- The top of an outrunner motor's rotor: it joins the magnet ring to the shaft and seats the propeller.
- Datum: motor axis, heights from the arm's top face.
- Shaft: 5.03 mm seat, with a 7.6 mm flange below it at 13.5. Propeller hub rests at 16.5.
- Steel ring: bore 25.6 mm, outside 28.2 mm, top at 13.3.
- Fourteen magnets inside the ring, evenly spaced, each 21° wide, with tops at 11.7.
- Stator inside: 23 mm across up to 11.2; coil ends, within a radius of 10.5 mm, up to 12.7.
- Torque 0.15 N m; up to 37,000 rpm.
- The windings need cooling air through this part.
- Annual need: 6,000.

The ring must run true to the shaft, so the spigot and the 5 mm bore are turned in one chucking. 7075 keeps the spinning mass low and holds a press fit on both.

The spigot is 25.63 mm, 0.03 mm tight in the ring, and seats it over 1.6 mm of height. Below that it continues as a comb of fourteen teeth, 1.5 mm long. The gaps are 21.4° wide, so the comb spaces the magnets and takes their torque, about 0.9 N each. The spigot's bore is 23.8 mm, which clears the stator by 0.4 mm.

The floor lies at 13.5, 0.8 mm above the coils. Six windows between radii of 6.4 and 11.8 mm let air through and leave spokes 2.6 mm wide. The torque puts only 0.15 / 0.0118 / 6 = 2 N on each. The hub seat is 11.5 mm across.

The part in FreeCAD (millimetres):

```python
"""Bell cap."""

import math
import FreeCAD as App
import Part
from FreeCAD import Vector

STATOR_D = 23
STATOR_H = 6
STATOR_Z = 5.2
AIR_GAP, MAGNET_T, MAGNET_H, MAGNET_ARC, POLES = 0.2, 1.1, 7, 21, 14  # leaves the flux ring a wall of 1.3, which carries the magnets' flux below its knee
LEAD_IN = 0.3
BELL_D = 28.2
RING_TOP = 13.3
RING_BORE = STATOR_D + 2 * (AIR_GAP + MAGNET_T)
MAGNET_TOP = STATOR_Z + (STATOR_H + MAGNET_H) / 2
SPIGOT_D, SPIGOT_BORE, CAP_FLOOR, CAP_FLOOR_D = RING_BORE + 0.03, 23.8, 13.5, 22  # the ring is pressed on, with retaining compound
COMB_H, COMB_GAP = 1.5, MAGNET_ARC + 0.4  # the spigot ends in teeth that space the magnets and take their torque
RIM_TOP, RIM_EDGE, CONE_TOP, SEAT_D, SEAT_Z = 14.1, 0.4, 16, 11.5, 16.5
SPOKES, SPOKE_W, WINDOW_R, WINDOW_NOOK = 6, 2.6, (6.4, 11.8), 1.65
SHAFT_D = 5


def sin(angle):
    return math.sin(math.radians(angle))


def cos(angle):
    return math.cos(math.radians(angle))


def turned(*points):
    """The half section through points (radius, z), to be revolved about z."""
    corners = [Vector(r, 0, z) for r, z in points]
    return Part.Face(Part.makePolygon(corners + corners[:1]))


def bell_window():
    half = 180 / SPOKES
    inner, outer = WINDOW_R
    a, b = [half - math.degrees(math.asin(SPOKE_W / 2 / r)) for r in WINDOW_R]
    p1 = Vector(inner * cos(a), -inner * sin(a), 0)
    p2 = Vector(outer * cos(b), -outer * sin(b), 0)
    p3 = Vector(outer * cos(b), outer * sin(b), 0)
    p4 = Vector(inner * cos(a), inner * sin(a), 0)
    wire = Part.Wire([
        Part.LineSegment(p1, p2).toShape(),
        Part.Arc(p2, Vector(outer, 0, 0), p3).toShape(),
        Part.LineSegment(p3, p4).toShape(),
        Part.Arc(p4, Vector(inner, 0, 0), p1).toShape(),
    ])
    window = Part.Face(wire).extrude(Vector(0, 0, SEAT_Z))
    return window.makeFillet(WINDOW_NOOK, [e for e in window.Edges if e.BoundBox.ZLength > SEAT_Z / 2])


def comb_gap(inner, outer):
    """The corners of a magnet's gap between two radii, anticlockwise."""
    return [Vector(r * cos(COMB_GAP / 2), side * r * sin(COMB_GAP / 2), 0) for r, side in ((inner, -1), (outer, -1), (outer, 1), (inner, 1))]


origin, axis = Vector(0, 0, 0), Vector(0, 0, 1)
spigot, low = SPIGOT_D / 2, MAGNET_TOP - COMB_H
cap = turned((SHAFT_D / 2, CAP_FLOOR + LEAD_IN), (SHAFT_D / 2 + LEAD_IN, CAP_FLOOR), (CAP_FLOOR_D / 2, CAP_FLOOR), (SPIGOT_BORE / 2, CAP_FLOOR - (SPIGOT_BORE - CAP_FLOOR_D) / 2), (SPIGOT_BORE / 2, low),
             (spigot - LEAD_IN, low), (spigot, low + LEAD_IN), (spigot, RING_TOP),
             (BELL_D / 2, RING_TOP), (BELL_D / 2, RIM_TOP - RIM_EDGE), (BELL_D / 2 - RIM_EDGE, RIM_TOP), (SEAT_D / 2, CONE_TOP), (SEAT_D / 2, SEAT_Z), (SHAFT_D / 2, SEAT_Z)).revolve(origin, axis, 360)

window = bell_window()
cap = cap.cut([window.rotated(origin, axis, (i + 0.5) * 360 / SPOKES) for i in range(SPOKES)])

# a gap in the comb for each magnet
corners = comb_gap(SPIGOT_BORE / 2 - 1, BELL_D / 2)
gap = Part.Face(Part.makePolygon(corners + corners[:1])).extrude(Vector(0, 0, MAGNET_TOP))
cap = cap.cut([gap.rotated(origin, axis, i * 360 / POLES) for i in range(POLES)])

result = cap
Part.show(result)
```
